- Seals the joint between the back box and cover of an outdoor outlet, IP53, for years in sun and rain.
- Datum: the joint's outline, 75 × 80 mm with R6 corners.
- Box: a groove all round, 1.1 to 3.1 mm in from the outline at its mouth, 4.3 deep, each side leaning in by 1°.
- Cover: a tongue 1.6 wide enters the groove by 1.2 when the rims meet.
- Only two M4 screws, at mid-height, close the joint. Where the cover bows, the tongue may stand 0.3 further out.
- It must stay in the groove while the cover is off and the box hangs on a wall.
- One per outlet, 100,000 a year.

With two screws for the whole rim, the seal has to be easy to squeeze and still have squeeze to spare. Silicone of 40 Shore A, compression moulded as a closed ring, suits both that and the weather.

The closed groove leaves 4.3 − 1.2 = 3.1 mm. The section is 4 mm high, so it is squeezed by 0.9, or 22%, and still by 0.6 where the cover bows.

A rhombus with 0.4 mm flats at its tips starts soft and stiffens as it is pressed. Its area is 5.0 mm² in about 5.9 mm² of room, so the rubber can bulge without holding the rims apart.

At its waist it is 2.1 mm wide, about 0.2 more than the groove at that depth, so its flanks grip. The mould parts at the waist, which keeps flash off both sealing tips.

CAD program (CadQuery, mm):

```python
"""Gasket."""

import cadquery as cq

WIDTH = 75
HEIGHT = 80
CORNER = 6
LAND = 1.1
GROOVE_W = 2
GASKET_W, GASKET_H, GASKET_TIP = 2.1, 4, 0.4  # its flanks grip the groove, and the tongue squeezes it by 0.9


def outline(inset=0):
    x, r = WIDTH / 2 - inset, CORNER - inset
    bottom, top = inset, HEIGHT - inset
    return (
        cq.Workplane("XY")
        .moveTo(0, bottom)
        .lineTo(x - r, bottom)
        .tangentArcPoint((r, r))
        .lineTo(x, top - r)
        .tangentArcPoint((-r, r))
        .lineTo(-x + r, top)
        .tangentArcPoint((-r, -r))
        .lineTo(-x, bottom + r)
        .tangentArcPoint((r, -r))
        .close()
    )


tip, w, h = GASKET_TIP / 2, GASKET_W / 2, GASKET_H / 2

result = (
    cq.Workplane("YZ", origin=(0, LAND + GROOVE_W / 2, 0))
    .polyline([(w, 0), (tip, h), (-tip, h), (-w, 0), (-tip, -h), (tip, -h)])
    .close()
    .sweep(outline(LAND + GROOVE_W / 2))
)
```
